One spring contact has to serve two places in a 200 A fuse circuit at 14.4 kV. In one it grips a round 12 mm copper rod, in the other a flat fuse tongue 12 mm thick. The rod comes and goes as a panel swings, the tongue by hand, both without tools.

Heights are from the mounting face. The rod lies across the contact, with its axis at 57 mm. The tongue comes from above, at full thickness from 47 mm up.

Two M10 bolts, 50.8 mm apart, hold the contact, with spring washers 23 mm in diameter. The mounting face reaches 41 mm from its centre. At the fuse, a 2.5 mm wire latch pivots in the contact, 10 mm up, and its legs leave 40 mm of width.

Each jaw should press with about 90 N, even after years closed in damp air. Volume is 3600 a year.

The contact must be spring and conductor in one, so I use hard-rolled phosphor bronze; soft copper would take a set and lose its grip. It is cut by laser from 2 mm strip, formed and silvered.

Two legs rise from a flat foot and close to a 12 mm gap between about 48 and 70 mm, where both rod and tongue lie. Above that they flare, to about 22 mm with a part in place. Empty, with each leg 3° further in, the mouth is about 22 - 2 x 78 x sin 3° = 14 mm, which still clears a 12 mm part that comes in 1 mm off centre.

Each leg is bent 3° further in than it sits. Over 57 mm that is 3 mm of deflection, and the force is 3 x 110 000 x 16 x 3 / 57³ = 86 N. The stress at the root is about 86 x 57 / 16 = 306 MPa.

The legs are 24 mm wide, which leaves 1.9 mm to each spring washer. Beside the latch's 2.7 mm holes the pair carries 200 / 85.2 = 2.3 A/mm²; its warming is for the test. At 36 mm over the legs, it fits between the latch's wires.

The model, in FreeCAD:

```python
"""Contact clip. Grips the fuse's tongue in one place, and the copper rod in the other. Drawn as it sits; each leg is bent 3 degrees further in, and presses with about 90 N."""

import math

import FreeCAD as App
import Part
from FreeCAD import Vector

PIN_PLAY = 0.2
CLEARANCE = {4: 4.2, 6: 6.6, 8: 9, 10: 11, 12: 13.5, 16: 17}  # holes by bolt or rivet
POST_CIRCLE = 50.8
POST_BOLTS = (-POST_CIRCLE / 2, POST_CIRCLE / 2)
TAP_D = 12
FUSE_LATCH_WIRE = 2.5
FUSE_LATCH_PIVOT = 10
X, Y, Z = Vector(1, 0, 0), Vector(0, 1, 0), Vector(0, 0, 1)


def both_sides(half):
    """A run of points from the middle outward, with its mirror image before it."""
    return [*[(-u, *rest) for u, *rest in half[::-1]], *half]


def folded(*line, t, r):
    """The section of a folded strip about its centre line, with inside radius r."""
    points = [Vector(x, 0, z) for x, z in line]
    ways = [(b - a).normalize() for a, b in zip(points, points[1:])]
    radius = r + t / 2
    sides, starts, ends = [], [], []
    for offset in (-t / 2, t / 2):
        side = []
        start = last = points[0] + ways[0].cross(Y) * offset
        for p, u, v in zip(points[1:-1], ways, ways[1:]):
            bend = u.getAngle(v)
            setback = radius * math.tan(bend / 2)
            inset = radius / math.cos(bend / 2) - radius
            a = p - u * setback + u.cross(Y) * offset
            middle = p + (v - u).normalize() * inset + (u + v).normalize().cross(Y) * offset
            b = p + v * setback + v.cross(Y) * offset
            side += [Part.LineSegment(last, a).toShape(), Part.Arc(a, middle, b).toShape()]
            last = b
        end = points[-1] + ways[-1].cross(Y) * offset
        side.append(Part.LineSegment(last, end).toShape())
        sides.append(side)
        starts.append(start)
        ends.append(end)
    near, far = sides
    outline = [*near, Part.LineSegment(*ends).toShape(), *far[::-1], Part.LineSegment(*starts).toShape()]
    return Part.Face(Part.Wire(outline))


CLIP_T, CLIP_W, CLIP_SPAN, CLIP_BEND, CLIP_FOOT = 2, 24, 34, 4, (22, 78)
CLIP_KNEE = 26
CLIP_GRIP = (48, 70)
CLIP_H = 78
CLIP_FLARE = 5

leg, jaw = CLIP_SPAN / 2, (TAP_D + CLIP_T) / 2
half = [(leg, CLIP_T / 2), (leg, CLIP_KNEE), *[(jaw, z) for z in CLIP_GRIP], (jaw + CLIP_FLARE, CLIP_H)]

section = folded(*both_sides(half), t=CLIP_T, r=CLIP_BEND)
strip = section.translated(Y * (-CLIP_W / 2)).extrude(Y * CLIP_W)

width, length = CLIP_FOOT
foot = Part.makeBox(width, length, CLIP_T, Vector(-width / 2, -length / 2, 0))
foot = foot.makeFillet(5, [e for e in foot.Edges if abs(e.Length - CLIP_T) < 1e-6])

piece = strip.fuse(foot).removeSplitter()
holes = [Part.makeCylinder(CLEARANCE[10] / 2, CLIP_T, Vector(0, v, 0), Z) for v in POST_BOLTS]
holes.append(Part.makeCylinder((FUSE_LATCH_WIRE + PIN_PLAY) / 2, 2 * CLIP_SPAN, Vector(-CLIP_SPAN, 0, FUSE_LATCH_PIVOT), X))

result = piece.cut(holes)
Part.show(result)
```
